Petrol tank for a long-endurance drone. Datum: middle of the tray it stands on; x left, y aft, z up.

- Hold 6 kg of petrol, about 8.2 litres, with some air above it.
- Bulkheads at y ±146. Leads pass along both sides, no nearer than x ±95. The wing's underside is 237 above the tray.
- It goes in and out from above, through an opening 192 x 290. Screw heads at its sides stand in to x ±92.3.
- Two straps round tank and tray hold it down, at y -89 and 56. They are 25 wide and 1.5 thick.
- Five bought fittings: fill, feed, vent, relief and level. Each pushes into a rubber grommet for a 12 mm hole, with a flange of 18, and stands up to 20 high. The level probe hangs 180 down. Hoses leave aft.
- No port may lie below the fuel.
- Overfilling raises 0.05 bar inside.
- Flight loads to 3.8 g.
- 24 tanks a year.

For 24 a year I want a seamless hollow body from a cheap mould. Rotational moulding in HDPE gives that; a blow mould would cost more than so few tanks repay, and a welded box has seams that can leak.

The body is 182 x 284 x 190, with a wall of 3. It has 4 free at each side and end, 2.5 at the sides where the straps run, and passes the opening with 5 and 3 to spare, and the screw heads with about 1. Edges are rounded to 32, so the powder covers them evenly. Inside are 8.6 litres, which leaves 0.4 of air over the fuel.

All five ports are in the roof, in a row 90 behind the middle, near the side where the hoses leave. They are 24 apart, so the grommets' flanges keep 6 between them, and the outermost flange still lies on the flat. The probe ends 10 above the outside of the floor.

Overfilled, the walls should swell by about 3 of their 4. The rear strap's inner edge lies only 43.5 off the middle, where they still swell by some 85% of that, about 2.5, which is all that is free there. Both are to be tested; if the strap then touches the leads, one 1 thick gives 0.5 more.

The model, in build123d:

```python
"""Fuel tank. The origin is the middle of the tank, 95 above the tray."""

from collections import namedtuple
from build123d import *

LOW, MID = Align.MIN, Align.CENTER
ADD = Mode.ADD
CUT = Mode.SUBTRACT
DOWN = (0, 0, -1)
PITCH = {3: 0.5, 4: 0.7, 5: 0.8, 6: 1.0, 8: 1.25, 12: 0.75}
Bore = namedtuple("Bore", "at along d depth tap through", defaults=(False, True))


def boss(d, at, along, length, mode=ADD):
    """A cylinder that starts at a point."""
    with Locations(Plane(at, z_dir=along)):
        Cylinder(d / 2, length, align=(MID, MID, LOW), mode=mode)


def drilled_depth(hole):
    return hole.depth + 3 * PITCH[hole.d] * (hole.tap and not hole.through)


def drill(holes):
    """Plain and tapped holes; a blind thread is drilled three pitches deeper."""
    for hole in holes:
        boss(hole.d, hole.at, hole.along, hole.depth, CUT)
        if hole.tap and not hole.through:
            boss(hole.d - PITCH[hole.d], hole.at, hole.along, drilled_depth(hole), CUT)


def evenly(first, last, count):
    return [first + (last - first) * k / (count - 1) for k in range(count)]


TANK, TANK_R, TANK_WALL = (182, 284, 190), 32, 3  # 8.6 litres; the vent valve shuts at 8.2
TANK_PORTS = [Bore((x, 90, TANK[2] / 2), DOWN, 12, TANK_WALL + 1) for x in evenly(-48, 48, 5)]  # all in the roof: fill, feed, vent, relief, level


def tank_body(depth):
    with BuildPart() as part:
        Box(*[size - 2 * depth for size in TANK])
        fillet(part.edges(), TANK_R - depth)
    return part.part


with BuildPart() as part:
    add(tank_body(0))
    add(tank_body(TANK_WALL), mode=CUT)
    drill(TANK_PORTS)

result = part.part
```
